In a hand grain mill this pinion takes the drive from the crank's gear and turns the movable roller with it. 20,000 a year.

The driving gear has 20 teeth, module 1.5, 20 degrees, with a tip radius of 16.65 and a root radius of 12.45 mm. We want 1.43 times its speed. The gap knob moves the centres from 25.15 to 26.21 mm apart, and the drive must hold throughout.

Axial positions run outward from the roller's end face. The roller is aluminium, 25 mm across, with a 14 mm bore. A side plate fills 1.75 to 3.25 mm; its 17 mm hole lies up to 0.7 mm off your axis. The driving gear fills 5.05 to 11.05 mm, and a cover begins at 13.75. A bought bush, 10 mm outside and 10 long, must be pressed into your part to run on an 8 mm rod.

A jam puts 8.9 N m on the pinion. The bush takes 250 N. Our bench presses reach 10 kN.

Fourteen teeth give the ratio. Centres that move by 1.06 mm are the difficulty: normal teeth would have a contact ratio of only about 1.1 at the far end. These are long, with a tip radius of 12.35 and a root of 8.2 mm. At the widest they still overlap by 2.8 mm; at the closest the gear's tips clear the root by 0.3 mm. There those tips reach below the pinion's base circle, so the flanks are hollowed by 0.05 mm.

The torque must pass through the plate into the roller, so gear and hub are one piece. The hub is 16 mm long and goes 11 mm into the bore, 0.08 mm oversize, with a 1 mm taper to start it. I estimate that it holds at least 11 N m even if oily, and presses in at about 5 kN. It needs no key, and clears the plate's hole by about 0.75 mm.

The 10 mm bore takes the bush and leaves a 2 mm wall. Sintered steel forms the teeth and their 0.8 mm root radii in one pressing; after hardening, hub and bore are ground.

CAD program (CadQuery, mm):

```python
"""Crank pinion. z = 0 is the gear's inner face, 5.05 mm outward from the roller's end face; z points outward, and the hub runs down from 0."""

import cadquery as cq
from math import acos, asin, cos, degrees, pi, radians, sin, sqrt, tan

FACE = 88.5
GEAR_X = 49.3
GEAR_W = 6
HUB_D, HUB_GRIP, HUB_TIGHT = 14, 11, 0.08  # the hubs of the movable roller's gears are pressed dry into its ends
HUB_LEAD = (1, 0.2)  # a ground taper leads each hub in: length, depth
LINER_D = 10
UNDERCUT = (0.8, 0.05)  # the pinions' flanks are hollow below the base circle, to clear the gears' tips at the finest gaps: length, depth
PINION = (1.5, 14, 0.05, 12.35, 8.2, UNDERCUT)
PRESSURE, BACKLASH = radians(20), 0.25
ROOT_R = 0.8  # the sintered teeth have fully rounded roots


def polar(at, r, angle):
    return (at[0] + r * cos(radians(angle)), at[1] + r * sin(radians(angle)))


def teeth_of(module, teeth, shift, tip, root, undercut):
    base = module * teeth / 2 * cos(PRESSURE)
    thick = module * (pi / 2 + 2 * shift * tan(PRESSURE)) - BACKLASH / 2
    length, depth = undercut
    pitch = 360 / teeth

    def flank(r, less=0):
        """Angle from the tooth's middle to its flank at radius r."""
        a = acos(min(base / r, 1))
        return degrees(thick / (module * teeth) + tan(PRESSURE) - PRESSURE - tan(a) + a - less / r)

    # the root fillets touch the root circle and the radial foot of the flank
    foot = flank(root)
    centre_r = root + ROOT_R
    centre = foot + degrees(asin(ROOT_R / centre_r))
    touch_r = sqrt(centre_r**2 - ROOT_R**2)
    middle = 135 - (centre + foot) / 2
    involute = [base + (tip - base) * (k / 6) ** 2 for k in range(7)]

    outline = cq.Workplane("XY").moveTo(*polar((0, 0), root, -centre))
    for k in range(teeth):
        turn = k * pitch

        def point(r, angle):
            return polar((0, 0), r, turn + angle)

        outline = (
            outline
            .threePointArc(polar(point(centre_r, -centre), ROOT_R, turn + middle), point(touch_r, -foot))
            .lineTo(*point(base - length, -foot))
            .threePointArc(point(base - length / 2, -flank(base - length / 2, depth)), point(base, -flank(base)))
            .spline([point(r, -flank(r)) for r in involute[1:]], includeCurrent=True)
            .threePointArc(point(tip, 0), point(tip, flank(tip)))
            .spline([point(r, flank(r)) for r in involute[-2::-1]], includeCurrent=True)
            .threePointArc(point(base - length / 2, flank(base - length / 2, depth)), point(base - length, foot))
            .lineTo(*point(touch_r, foot))
            .threePointArc(polar(point(centre_r, centre), ROOT_R, turn - middle), point(root, centre))
            .threePointArc(point(root, pitch / 2), point(root, pitch - centre))
        )
    return outline.close()


hub_r = (HUB_D + HUB_TIGHT) / 2
hub_l = GEAR_X - FACE / 2 + HUB_GRIP
lead, depth = HUB_LEAD

hub = (
    cq.Workplane("XZ")
    .polyline([(0, 0), (hub_r, 0), (hub_r, lead - hub_l), (hub_r - depth, -hub_l), (0, -hub_l)])
    .close()
    .revolve(360, (0, 0), (0, 1))
)

wheel = (
    teeth_of(*PINION)
    .extrude(GEAR_W)
    .union(hub)
    .faces("<Z")
    .workplane(origin=(0, 0, 0))
    .hole(LINER_D)
)

result = wheel
```
